Near end of a tilting box beam: this plate closes it and carries it on a trunnion. Datum is midway between two 30 mm guide rods, x forward, z up, in mm.

- Beam: steel, x −63 to 30, z ±135.
- Rods at z ±80, held from outside by washers with 20 mm stems.
- Tilt axis at −173, −185: trunnion flange 124 across, four M10 on a 96 circle, 16 mm dowel in the centre. Its bearing takes 2.5 kN, 66 mm from the plate's face.
- A 50 mm wide toothed belt passes at x 24 to 29 and x −51 to −46, z ±25.
- Two 15 mm bearing ears, x −54 to 32, stand out from this plate, outer faces at z ±141.
- A buffer's M10 stud at −8, 0.
- Arms pass in front at x 47, between z 60 and 120 above and below, and can sag 12 mm toward the plate.

Twelve a year.

One flat plate can close the beam and reach down to the tilt axis, so nothing is stacked or folded. It is 15 mm S235, laser-cut, then drilled and tapped, with the dowel hole reamed.

The bearing's force acts 73.5 mm from the plate's middle and bends it with 184 N m. The neck toward the trunnion is about 170 mm wide, which gives 29 MPa. Below and behind the axis the outline is a 78 mm radius, 16 mm more than the flange; the neck's upper edge passes the axis at 75 mm, still 13 mm outside the flange. The thickness also gives the buffer stud 15 mm of M10 thread.

The front edge stands back to x = 25 where the arms pass: 22 mm of gap, 10 mm with full sag. Only at the ears does it come forward to 33, to back their welds. The front belt strand runs in a shallow notch and the rear one through a 14 × 66 mm window. Two 21 mm holes take the washers' stems with 0.5 mm all round, enough for welded work.

The model, in CadQuery:

```python
"""Trunnion plate. It lies flat: x is forward, y is up (the brief's z), and z runs outward from the face on the beam."""

import cadquery as cq

FLOAT = 1  # play of the washers' stems in their holes, on the diameter
CLEAR = {4: 4.5, 5: 5.5, 6: 6.6, 8: 9, 10: 11, 12: 13.5, 16: 17.5, 20: 22}
PIVOT = (-173, -185)
END_T = 15
END_H = 282
END_FRONT = 33
END_RELIEF, END_HOLE_D, END_HOLE = 25, 8, (12, 112)  # the edge stands back where the arms pass it
TRUNNION_PCD = 96
DOWEL_D = 16
ROD_Z = 80
STEM_D = 20
SPINDLE_X = -11
EAR_T = 15
PULLEY_D = 75
TOOTHED_W, TOOTHED_T = 50, 2.5  # the belt's back; its teeth are left out
BUFFER_X = -8


def outline(corners, thickness):
    """A plate through corners (x, y), or (x, y, radius) where they are rounded."""
    body = cq.Workplane("XY").polyline([c[:2] for c in corners]).close().extrude(thickness)
    for x, y, radius in (c for c in corners if len(c) > 2):
        corner = cq.selectors.NearestToPointSelector((x, y, thickness / 2))
        body = body.edges(corner).fillet(radius)
    return body


def end_plate(back):
    """A plate across the beam's end, with the ways of both belt strands and a thread for the buffer."""
    gap, strand, ear = TOOTHED_W / 2 + 8, (PULLEY_D + TOOTHED_T) / 2, END_H / 2 - EAR_T
    notch = SPINDLE_X + strand - 10
    half = [(notch, gap, 4), (END_RELIEF, gap), (END_RELIEF, ear, 3), (END_FRONT, ear), (END_FRONT, END_H / 2)]
    belt_way = (
        cq.Workplane("XY")
        .box(14, 2 * gap, END_T, centered=(True, True, False))
        .edges("|Z")
        .fillet(4)
        .translate((SPINDLE_X - strand, 0, 0))
    )
    return (
        outline([(c[0], -c[1], *c[2:]) for c in reversed(half)] + half + back, END_T)
        .cut(belt_way)
        .faces(">Z")
        .workplane(origin=(0, 0, END_T))
        .pushPoints([(0, -ROD_Z), (0, ROD_Z)])
        .hole(STEM_D + FLOAT)
        .pushPoints([(BUFFER_X, 0)])
        .hole(10)  # M10
    )


x, z, r = *PIVOT, 78
plate = (
    end_plate([(-100, END_H / 2, 30), (-146, -62, 200), (x - r, z + 32, 60), (x - r, z - r, r), (x + 45, z - r, r)])
    .faces(">Z")
    .workplane(origin=(0, 0, END_T))
    .pushPoints([PIVOT])
    .hole(DOWEL_D)
    .pushPoints([END_HOLE])
    .hole(END_HOLE_D)
    .faces(">Z")
    .workplane(origin=(x, z, END_T))
    .polarArray(TRUNNION_PCD / 2, 0, 360, 4)
    .hole(CLEAR[10])
)

result = plate
```
